A pump's tilting plate rocks through 17.5° on two journals of 42 mm radius, and a bearing shell lies between each journal and its seat in the iron housing. The seat's radius is 45.1 mm about the same axis, and it runs from 25° below to 51° above straight ahead, with an M4 thread straight ahead of that axis. Between the journal's shoulder and the end of the seat there are 18 mm of width, and the thread lies 8.9 mm from the shoulder. The plate is nearly round, so the journal narrows upwards: off stroke it is 18 mm wide straight ahead, but 3 mm at 50° above. The thrust lies towards one side, so one shell takes about 21 kN at 250 bar and 28 kN at peak, in a direction that swings from straight ahead to 17.5° above. Friction has to stay under 0.11, or the plate sticks off stroke. Mineral oil surrounds it. With two to a pump, 16,000 are needed a year.

Slow rocking under a heavy load calls for a thin, low-friction lining on a stiff back. At 16,000 a year a blanking tool pays, so I cut the shell from 3.04 mm DC01 strip, roll it to shape, drill and countersink it, and line it with PTFE. Friction is then taken as 0.08 at most.

The shell is 17 mm wide and runs from 24° below to 50° above straight ahead, so its middle lies within the swing of the load. Its projected area, less the countersink, is about 787 mm². Off stroke the journal, which narrows towards the top, bears on only about 620 mm² of it, and the peak load gives 45 MPa there.

One countersunk M4 screw keeps the shell from creeping round. The countersink is deep enough to hold the head 0.3 mm below the running surface, clear of the journal. The journal covers the screw and keeps it in.

The part in FreeCAD (millimetres):

```python
"""Cradle shell."""

import FreeCAD as App
import Part
from FreeCAD import Vector

X = Vector(1, 0, 0)
Y = Vector(0, 1, 0)
# ISO 10642, set with thread locker and trapped under the journals
SHELL_SCREW_D = 4
SHELL_SCREW_HEAD = 8.96
JOURNAL_R = 42
SHELL_T = 3.04
SHELL_W = 17
SHELL_ARC = (-24, 50)
SHELL_SINK = 0.3
SHELL_R = JOURNAL_R + 0.04  # of the steel back, under the lining

profile = Part.makePlane(SHELL_T, SHELL_W, Vector(-SHELL_R - SHELL_T, -SHELL_W / 2, 0))
profile.rotate(Vector(0, 0, 0), Y, SHELL_ARC[0])
shell = profile.revolve(Vector(0, 0, 0), Y, SHELL_ARC[1] - SHELL_ARC[0])

# 90 degree countersink, so the cone is as high as its radius
at = Vector(-SHELL_R + 1, 0, 0)
sink_r = SHELL_SCREW_HEAD / 2 + SHELL_SINK + 1
hole = Part.makeCylinder(SHELL_SCREW_D / 2 + 0.2, SHELL_T + 2, at, -X)
sink = Part.makeCone(sink_r, 0, sink_r, at, -X)
shell = shell.cut(hole).cut(sink)

result = shell
Part.show(result)
```
